- Roof, front and back of a camera head's body. It lifts off so that the drives and a circuit board can be reached.
- Datum: the top of the head's floor plate, on the pan axis; mm.
- Two side plates stand 88 apart. They reach from 50 ahead to 94 behind and 95 up, with the upper corners cut 4.
- In each plate's inner face an O-ring runs 0.8 to 2.8 inside this outline and stands 0.4 proud. The cover slides down between them.
- M3 screws come through the plates, 43.5 ahead and 87.5 behind, at heights of 8 and 85.
- Inside, the drives reach 91 up and 82 back; cables reach 42 forward.
- Below, a bead of sealant lies on the floor plate.
- Rain, sun, painted. 150 a year.

The section is the same from one side plate to the other, so I extrude it in 6063 and saw off lengths. A year's need is only about 13 m of profile, and bending sheet would not give the screws a thread.

The wall is 3 mm. Between their chamfers, its ends are flat from 0.4 to 2.6 mm inside the outline. That misses the last 0.2 mm of the O-rings' track, but covers the crown of their 1.5 mm cord wherever it lies in it. The wall leaves 1 mm above the drives. The outline repeats that of the side plates, so the joint is flush.

Four round ports in the corners, 8 mm across, are part of the section. They are tapped M3, 8 mm deep, at both ends for eight screws. I extrude them solid and drill them 2.5 mm, 10 mm deep, from each end, as closed bores that small, right through the section, would need mandrels in the die that easily bend or break.

The lower front port reaches in to 39.5 mm ahead of the pan axis. Left whole, it would catch the cables, which reach 42, by 2.5 mm as the cover slides down. They run within 15 mm of the middle, and the screws need only the port's ends, so I mill away the 60 mm between from below, back to 46.5 mm ahead. That clears the cables by 4.5 mm, keeps the cutter 0.5 mm off the wall and leaves 14 mm of port at each end.

The ends are milled to 87.9 mm, which gives 0.05 mm of play at each plate. A coat of paint is about 0.06 mm thick and would use that up, so I have the ends masked, and ask the side plates' designer to mask their inner faces too. A 0.4 mm chamfer, as high as the O-rings stand proud, lets the cover ride over them as it slides down. Its lower edges land in the sealant.

CAD program (CadQuery, mm):

```python
"""Head cover. The origin is on the pan axis, 831 below the top of the floor plate; the front is at -y.
Its ends are milled to length, chamfered and kept free of paint, and slide down between the side plates' greased O-rings; its lower edges land on a bead of sealant on the floor plate.
It lifts off the drives and the board when its eight screws are out. The camera housings outside the side plates hide the front ones; with the housings' rain hoods off, a tilt of 45 degrees up bares the lower two of them, and one of 45 degrees down the upper two."""

import math
import cadquery as cq

SIDES = (-1, 1)
PITCH = {2: 0.4, 3: 0.5, 4: 0.7, 5: 0.8, 6: 1, 8: 1.25}
PORT_THREAD = {3: 8, 6: 16}  # depth in the screw ports of extruded profiles
PORT_DRILL = 10  # depth of the core holes in this cover's solid ports
PORT_RELIEF = (60, 16, 5)  # milled out of the lower front port, so that it passes the cables: length, width, corner radius
BODY_X, BODY_YS, BODY_ZS, BODY_WALL, FLOOR_T, BODY_CHAMFERS = 44, (-50, 94), (821, 926), 3, 10, (8, 4)
FLOOR_Z = BODY_ZS[0] + FLOOR_T
COVER_PLAY = 0.05
COVER_LEAD_IN = 0.4
COVER_PORTS = [(y, z) for y in (BODY_YS[0] + 6.5, BODY_YS[1] - 6.5) for z in (FLOOR_Z + 8, BODY_ZS[1] - 10)]


def body_outline(low, inset=0):
    """The body seen from the side, from the height low to its top, or a line that runs inside it at the distance inset."""
    front, back, top = BODY_YS[0] + inset, BODY_YS[1] - inset, BODY_ZS[1] - inset
    edge = BODY_CHAMFERS[1] - inset * (2 - math.sqrt(2))
    return [(back, low), (back, top - edge), (back - edge, top), (front + edge, top), (front, top - edge), (front, low)]


def in_port_corner(edge):
    """Whether a lengthwise edge is where a port meets the wall."""
    y, z = edge.Center().y, edge.Center().z
    return any(math.dist((y, z), port) < 4.01 and abs(z - port[1]) > 1 for port in COVER_PORTS)


COVER_X = BODY_X - COVER_PLAY

# The extruded profile, with four solid ports for the screws.
profile_plane = cq.Workplane("YZ", origin=(-COVER_X, 0, 0))
ports = profile_plane.pushPoints(COVER_PORTS).circle(4).extrude(2 * COVER_X)
cover = (
    profile_plane.polyline(body_outline(FLOOR_Z) + body_outline(FLOOR_Z, BODY_WALL)[::-1])
    .close()
    .extrude(2 * COVER_X)
    .union(ports)
)
cover = cover.edges("|X").filter(in_port_corner).fillet(1)
cover = cover.faces("|X").edges().chamfer(COVER_LEAD_IN)

for side in SIDES:
    port_ends = cq.Workplane("YZ", origin=(side * COVER_X, 0, 0)).pushPoints(COVER_PORTS)
    for d, depth in ((3 - PITCH[3], PORT_DRILL), (3, PORT_THREAD[3])):
        cover = cover.cut(port_ends.circle(d / 2).extrude(-side * depth))

# The cutter comes in from below, and stays 0.5 off the front wall.
length, width, corner = PORT_RELIEF
relief = (
    cq.Workplane("XY", origin=(0, BODY_YS[0] + BODY_WALL + 0.5 + width / 2, FLOOR_Z))
    .rect(length, width)
    .extrude(COVER_PORTS[0][1] + 5 - FLOOR_Z)
    .edges("|Z")
    .fillet(corner)
)

result = cover.cut(relief)
```
